A robot vacuum's dust bin has a hinged cover, and this part must seal it both to the rim and to the top of the filter, so that air can't slip past the filter. From the bin's centre, the wall under the rim is a rectangle of 63 mm in x by 118 mm in y with 7 mm corners; it carries a bead 0.6 mm wide, centred 0.6 mm inside that outline, and the filter frame has a lip 0.9 mm thick that starts at x -15.8 and runs across to y ±56. Both end 1.4 mm below the cover's flat underside, whose own skirt stands 2.3 mm outside that wall and from which a finger well hangs at x -9.7 to 28.7, y ±23.4; the pressure is about 500 Pa, a finger closes the cover, and 50,000 are needed a year.

Two sealing lines end at the same height, so one flat sheet can serve both: a ring for the rim and a bar across it for the filter. A single piece leaves no joint where the two lines meet, which is where air would bypass the filter. It is soft foam, die cut in one stroke and stuck to the cover.

At 2 mm thick, bead and lip press in by 0.6 mm, or 30%, which a finger can close. The ring is 3.2 mm wide and runs from 1 mm outside the wall's outline to 2.2 mm inside, so the bead meets its middle. Outside, 1.3 mm remain to the cover's skirt. Inside, its front edge lies at x 29.3, just clear of the finger well.

The bar is 4 mm wide, from x -17.3 to -13.3, and its front edge keeps 3.6 mm from the well. It starts 1.5 mm behind the filter's lip, which leaves about 1.5 mm of foam on each side of the lip. If the bar started flush with the lip, a sheet stuck on 0.9 mm too far forward would miss the lip altogether and let air past the filter.

The model, in CadQuery:

```python
"""Cover gasket. The bin's centre lies at x = -5.5, y = 0; the face at z = 0 meets bead and lip."""

import cadquery as cq

BIN_X = (-37, 26)
BIN_HALF = 59
FILTER_X = -21.3
FILTER_T = 4
BAR_BACK = 1.5  # foam behind the filter's lip, whose rear lies at FILTER_X
FOAM_T = 2


def rect(x0, x1, y0, y1):
    return (
        cq.Workplane("XY")
        .center((x0 + x1) / 2, (y0 + y1) / 2)
        .rect(x1 - x0, y1 - y0)
        .extrude(FOAM_T)
    )


def bin_rect(grow):
    return (
        rect(BIN_X[0] - grow, BIN_X[1] + grow, -BIN_HALF - grow, BIN_HALF + grow)
        .edges("|Z")
        .fillet(7 + grow)
    )


gasket = (
    bin_rect(1)
    .cut(bin_rect(-2.2))
    .union(rect(FILTER_X - BAR_BACK, FILTER_X + FILTER_T - BAR_BACK, 1 - BIN_HALF, BIN_HALF - 1))  # seals the filter's top
)

result = gasket
```
